In a hand tool with an 8 mm push rod, two loose plates grip the rod to drive it and a tilting lever locks it. Between them, this part guides the rod at the rear, gives the plates a square face to rest on, and passes the lever's push to them when the thumb releases the lock.

From the body's front: the plates' rear face rests at 36 mm, the body's rear wall runs from 49.3 to 54 mm with an 11 mm bore, and the lever touches at 59 mm. The part slides up to 5.7 mm forward. A spring with an 11.6 mm inside goes over it from the rear. Ahead of the wall, 8.5 mm of radius is free. With the lever off, the part must not drop out at the back. The rod enters from the rear. Spring load is 42 N at most. 20,000 a year.

The two resting faces set the length at 23 mm. The outside is 10.8 mm, free in the wall's 11 mm bore and inside the spring, and the bore is 8.2 mm for the rod. That leaves a wall of 1.3 mm, plenty for 42 N.

A collar 13.5 mm across can't pass the wall's bore, so the part stays in when the lever is off. It is 7 mm long and ends 2.3 mm ahead of the wall at rest, and its radius is well inside the 8.5 mm allowed.

I turn it from free-cutting 11SMnPb30. Bore, journal and collar are cut in one chucking, so the guide runs true; the parted end is faced in a second. It is hardened because the plates, the lever and the rod all rub on it, and then blackened. At the rear the bore has a 0.5 mm chamfer to lead the rod in, and the outside a 0.3 mm one to lead it through the spring.

The model, in OpenSCAD:

```openscad
// Sleeve. Guides the rod in the rear wall, and lets the lever hold the grip plates square.
//
// The face that the plates rest on lies on z = 0, at rest 36 mm behind the body's front; z runs to the rear.

$fn = 96;

rod_bore = 8.2;  // for the rod, chamfered where it enters
bore_lead = 0.5;
sleeve_d = 10.8;
sleeve_l = 23;
sleeve_lead = 0.3;  // leads its rear end through the lock spring
collar_d = 13.5;
collar_at = 4;
collar_l = 7;
collar_chamfer = 0.8;

eps = 0.01;

module collar() {
    translate([0, 0, collar_at])
        hull() {
            cylinder(d = collar_d - 2 * collar_chamfer, h = collar_l);
            translate([0, 0, collar_chamfer])
                cylinder(d = collar_d, h = collar_l - 2 * collar_chamfer);
        }
}

module sleeve() {
    hull() {
        cylinder(d = sleeve_d, h = sleeve_l - sleeve_lead);
        cylinder(d = sleeve_d - 2 * sleeve_lead, h = sleeve_l);
    }
}

module bore() {
    translate([0, 0, -eps])
        cylinder(d = rod_bore, h = sleeve_l + 2 * eps);
    translate([0, 0, sleeve_l - bore_lead])
        cylinder(r1 = rod_bore / 2, r2 = rod_bore / 2 + bore_lead + eps, h = bore_lead + eps);
}

difference() {
    union() {
        sleeve();
        collar();
    }
    bore();
}
```
